Both handles of a nail nipper end in a slotted fork, and each fork needs a cross pin: one is the hinge of a flat latch, the other the catch for its hook. The fork is 9 mm across its faces, with a 2.4 mm slot inside. Its 3 mm H7 bores are countersunk 0.4 mm deep at 45° on both faces. The latch's bore is 3.05 mm and must stay free to turn. A return spring pulls the hook against the catch with about 5 N, and users will tug harder. The upper face should be smooth under the hand, and the pins must survive daily steam sterilising without working loose. At two a tool, 10,000 are needed a year.

The load is small, so holding fast matters more than strength. I rivet the pin: it cannot creep out as a lightly pressed one might, and the countersinks are there to take it. That calls for a steel that spreads cold and resists rust, so I use cold-drawn 304 rather than a hardening grade.

The pin is turned with a 3.8 mm countersunk head that finishes flush with the upper face. The body is ground to 3 mm h6, so it fits the bores closely and leaves the latch 0.05 mm to turn. The tail is rolled over in place on an orbital riveter. It fills the lower countersink and leaves a smooth cap 0.4 mm proud. One pin serves both positions.

The model, in FreeCAD:

```python
"""Rivet pin. Latch pin and catch pin, with a flush countersunk head."""

import math

import FreeCAD as App
import Part
from FreeCAD import Vector

THICK = 9
PIN_D = 3
SINK, CAP = 0.4, 0.4  # on the underside, the pin is spread into a countersink and a cap
NECK_Z = THICK / 2 - SINK


def spread_end(d):
    """The lower end of the pin, as it is set."""
    rim = d / 2 + SINK
    cap_r = (rim**2 + CAP**2) / (2 * CAP)
    angle = math.degrees(math.asin(rim / cap_r))
    cap = Part.makeSphere(
        cap_r, Vector(0, 0, -THICK / 2 - CAP + cap_r), Vector(0, 0, 1), -90, angle - 90, 360
    )
    return cap.fuse(Part.makeCone(rim, d / 2, SINK, Vector(0, 0, -THICK / 2)))


r = PIN_D / 2
shank = Part.makeCylinder(r, 2 * NECK_Z, Vector(0, 0, -NECK_Z))
head = Part.makeCone(r, r + SINK, SINK, Vector(0, 0, NECK_Z))
pin = shank.fuse(head).fuse(spread_end(PIN_D)).removeSplitter()

result = pin
Part.show(result)
```
